Pleated covers keep grain dust off a machine's bed. Each end of each cover needs a frame that joins the cloth to a steel plate and lets the guide rails run through. 240 a year.

Datum: the middle of the plate's top edge, at the face towards the cover. x runs across, z up.
- Four M5 threads in the plate's top, at x = ±130 and ±390, 7.5 mm back from the face.
- At the frame the cover is 880 mm wide and reaches from z = -2 down to z = -78, with folds 25 mm deep. It is open underneath and is glued to the frame.
- Rails pass through up to z = -38, out to x = ±387; their base strips reach x = ±400 and z = -63.
- The bed's top is at z = -87.
- The only load is the pull of the cloth. It must come off from above.

The cloth pulls lightly, so thin sheet is enough: 1.5 mm S235, laser cut, with one bend.

The upright part is a flat arch, 880 mm wide and 78 mm high, with a band 28 mm wide along the top and down both sides. That is wider than the 25 mm folds, so they have something to be glued to. The opening leaves 10 mm over the rails and 12 mm beside their base strips. It runs out through the bottom, so the frame can be lifted straight off with the rails in place. Its legs end 9 mm above the bed.

The bend turns an 18 mm flange back over the plate's top. Four 5.5 mm holes in it take the screws from above, where a fitter can reach them. The flange also stiffens the long, thin top band.

Black paint keeps rust away from the glue.

CAD program (CadQuery, mm):

```python
"""Bed bellows frame. Here x runs up, y across and z towards the cover.
The origin is level with the plate's top and 1.5 mm in front of its face, so that the inside of the bend clears the plate's edge."""

import cadquery as cq

CLEARANCE = {5: 5.5}
SADDLE_HALF = 440
BELLOWS_H = 78
FRAME_T, FRAME_BAND, FRAME_FLANGE, FRAME_SCREW_IN = 1.5, 28, 18, 7.5
FRAME_SCREWS = {SADDLE_HALF: (-390, -130, 130, 390)}


def bent_section(t):
    """The section of the sheet in x and z, with a square bend of inside radius t."""
    return (
        cq.Workplane("XZ")
        .moveTo(-BELLOWS_H, 0)
        .lineTo(-t, 0)
        .tangentArcPoint((0, -t), relative=False)
        .lineTo(0, -FRAME_FLANGE)
        .lineTo(t, -FRAME_FLANGE)
        .lineTo(t, -t)
        .tangentArcPoint((-t, t), relative=False)
        .lineTo(-BELLOWS_H, t)
        .close()
    )


def frame_holes(half):
    return (
        cq.Workplane("YZ")
        .pushPoints([(y, -FRAME_T - FRAME_SCREW_IN) for y in FRAME_SCREWS[half]])
        .circle(CLEARANCE[5] / 2)
        .extrude(FRAME_T)
    )


def frame_opening(half):
    return (
        cq.Workplane("XY", origin=(-BELLOWS_H - FRAME_BAND / 2, 0, 0))
        .box(2 * BELLOWS_H - FRAME_BAND, 2 * (half - FRAME_BAND), FRAME_T, centered=(True, True, False))
        .edges("|Z")
        .fillet(5)
    )


half = SADDLE_HALF

frame = (
    bent_section(FRAME_T)
    .extrude(half, both=True)
    .cut(frame_opening(half))
    .cut(frame_holes(half))
)

result = frame
```
